This piece carries a drone's motor mount out from the folding joint. The datum is its inner end, on the floor of the joint's socket.

- Socket: 40.3 mm bore, 33 mm deep, for a glued joint, with a 3 mm screw point entering from each side at 27 mm.
- Motor mount: a 40 mm split collar from 302 to 341 mm, where the mount's wall stands. A separate end plug needs 1 mm of flange and some play before that wall.
- A 5 mm peg in the collar enters from above at 327 mm and sets the rotor upright.
- Rotor axis at 401 mm, with up to 159 N upward.
- Leads and a spray hose run inside in a loose coil, 34 mm across.
- Low mass and low price; the factory can't laminate fibre.
- Sun, chemicals, rinsing. 7,200 a year.

The bending moment is greatest at the socket's mouth: 159 N x 368 mm = 58.5 N m. A 40 mm tube with a 1 mm wall has a section modulus of 1,165 mm³, so it sees 50 MPa, well within 6061-T6. The rotor rises about 1.6 mm. A thicker wall would add mass without need, and the 38 mm bore passes the coil.

Drawn tube is sawn to 339 mm, which leaves 2 mm before the mount's wall for the plug's flange and some play. All holes are drilled in one jig, because they fix the rotor's angle to the joint: two of 3.2 mm at the sides, near the neutral axis, and one of 5.1 mm on top for the peg. The top hole weakens a stressed fibre, but only 74 mm from the rotor, where the moment is 12 N m. Anodising protects the tube against the chemicals.

CAD program (build123d, mm):

```python
"""Outer arm. z runs outward from its inner end, and y points up."""

from build123d import *

ROTOR_R = 825
FOLD_R = 403
ARM_D = 40
OUTER_FLOOR = 21
DOG_AT = (-38, 48)                  # flush screws, counted outward from the joint's pin; the second place is this tube's, the first is on the joint's other side
DOG_HOLE = 3.2
TUBE_WALL = 1
MOUNT_IN = -60
TUBE_PLUG_FLANGE = (ARM_D - 0.2, 1)
TUBE_PLUG_X = MOUNT_IN - 1
PEG_X = -74
PEG_HOLE = 5.1
TUBE_L = ROTOR_R + TUBE_PLUG_X - TUBE_PLUG_FLANGE[1] - FOLD_R - OUTER_FLOOR


def facing(point, way):
    """A place whose z points along way."""
    return Plane(point, z_dir=way).location


def bores(places, d, depth):
    """Plain holes that go down from each place."""
    with BuildPart() as holes:
        with Locations(*places):
            Cylinder(d / 2, depth, align=HANGING)
    return holes.part


HANGING = (Align.CENTER, Align.CENTER, Align.MAX)
PEG_HOLE_AT = facing((0, ARM_D / 2, ROTOR_R + PEG_X - FOLD_R - OUTER_FLOOR), (0, 1, 0))


def tube(d, wall, length):
    with BuildPart() as pipe:
        with BuildSketch():
            Circle(d / 2)
            Circle(d / 2 - wall, mode=Mode.SUBTRACT)
        extrude(amount=length)
    return pipe.part


with BuildPart() as arm:
    add(tube(ARM_D, TUBE_WALL, TUBE_L))
    with Locations((0, 0, DOG_AT[1] - OUTER_FLOOR)):
        Cylinder(DOG_HOLE / 2, ARM_D + 2, rotation=(0, 90, 0), mode=Mode.SUBTRACT)
    add(bores([PEG_HOLE_AT], PEG_HOLE, 2 * TUBE_WALL), mode=Mode.SUBTRACT)

result = arm.part
```
